Two bars let the chamber of a vacuum oven slide into its cabinet from behind and then carry it, while holding back heat from its 250 °C walls. With x from the oven's mid-plane and y from the cabinet's front, each bar lies on a steel rail that is flat from x = 255 to 365 mm, with screw holes at x = 278, y = 197 and 437; it supports two feet that cover x = 257 to 294, with soles that are flat only as far as x = 283, and are 40 mm long, round 10 mm bolts at x = 270, y = 160 and 400, which shift by up to 1.9 mm. Bolt heads of 16 × 3.5 mm stand on the rail at x = 286, y = 560 and 618, a lip at y = 633 rises 15.4 mm above the rail, each foot brings about 650 N, and we need 600 bars a year, left and right.

GPO-3, a glass-polyester laminate, combines low heat flow with ample strength. A foot rests on about 850 mm², so the pressure is 650 / 850 = 0.8 MPa. At roughly 0.3 W/m·K, 100 K across the bar drives only about 1 W through each foot. The temperature under the feet must be measured on the first oven, because the laminate can't stand 250 °C.

The bar is 22.2 mm high, which carries the feet 6.8 mm above the lip. It runs from y = 135 to 630, so the feet land on it just after the lip and stay on it all the way forward.

The 16 mm holes leave 3 mm round the foot bolts for growth and tolerances. Two 18 mm holes clear the bolt heads, and two 3.3 mm pilots take tapping screws from below.

Every hole goes right through, so the same bar, turned over, serves the other side. Sawing to length and drilling are all it needs.

CAD program (FreeCAD, mm):

```python
"""Runner. An insulating bar, higher than the floor's rear flange, on which two feet slide in and then stand. Turned over it serves the other side. Here x runs from the bar's own middle, which lies 278 from the oven's mid-plane, y from the cabinet's front, and z from the bar's mid-height."""

import FreeCAD as App
import Part
from FreeCAD import Vector

T_COVER = 1.21
PILOT = {2.9: 2.3, 3.5: 2.8, 4.2: 3.3}  # holes that tapping screws cut their thread in
DEPTH = 636
SHELL_D = DEPTH - T_COVER
CASTOR_X = 315
CASTOR_INSET = 46
CASTOR_PITCH = 58
HOOP_Y = (160, 400)
FOOT_X = 270
FOOT_HOLE = 16
RUNNER_W, RUNNER_T, RUNNER_X, RUNNER_Y, RUNNER_PITCH, RUNNER_RELIEF = 44.45, 22.225, 278, (135, 630), 240, 18


def block(xs, ys, zs):
    """Makes a box between limits."""
    return Part.makeBox(xs[1] - xs[0], ys[1] - ys[0], zs[1] - zs[0], Vector(xs[0], ys[0], zs[0]))


def drill(shape, places, d):
    """Cuts holes along z, through."""
    return shape.cut([Part.makeCylinder(d / 2, 200, Vector(x, y, -100)) for x, y in places])


def grid(pitch, middle=(0, 0)):
    return [(middle[0] + i * pitch[0] / 2, middle[1] + j * pitch[1] / 2) for i in (-1, 1) for j in (-1, 1)]


CASTORS = [(x, y) for y in (CASTOR_INSET, SHELL_D - CASTOR_INSET) for x in (-CASTOR_X, CASTOR_X)]
CASTOR_SCREWS = [p for c in CASTORS for p in grid((CASTOR_PITCH, CASTOR_PITCH), c)]
FEET = [(x, y) for y in HOOP_Y for x in (-FOOT_X, FOOT_X)]
RUNNER_SCREWS = grid((2 * RUNNER_X, RUNNER_PITCH), (0, SHELL_D / 2))
RUNNER_HOLES = [([(x - RUNNER_X, y) for x, y in places if abs(x - RUNNER_X) < RUNNER_W / 2 and y > RUNNER_Y[0]], d)
                for places, d in ((FEET, FOOT_HOLE), (CASTOR_SCREWS, RUNNER_RELIEF), (RUNNER_SCREWS, PILOT[4.2]))]

runner = block((-RUNNER_W / 2, RUNNER_W / 2), RUNNER_Y, (-RUNNER_T / 2, RUNNER_T / 2))
for places, d in RUNNER_HOLES:
    runner = drill(runner, places, d)

result = runner
Part.show(result)
```
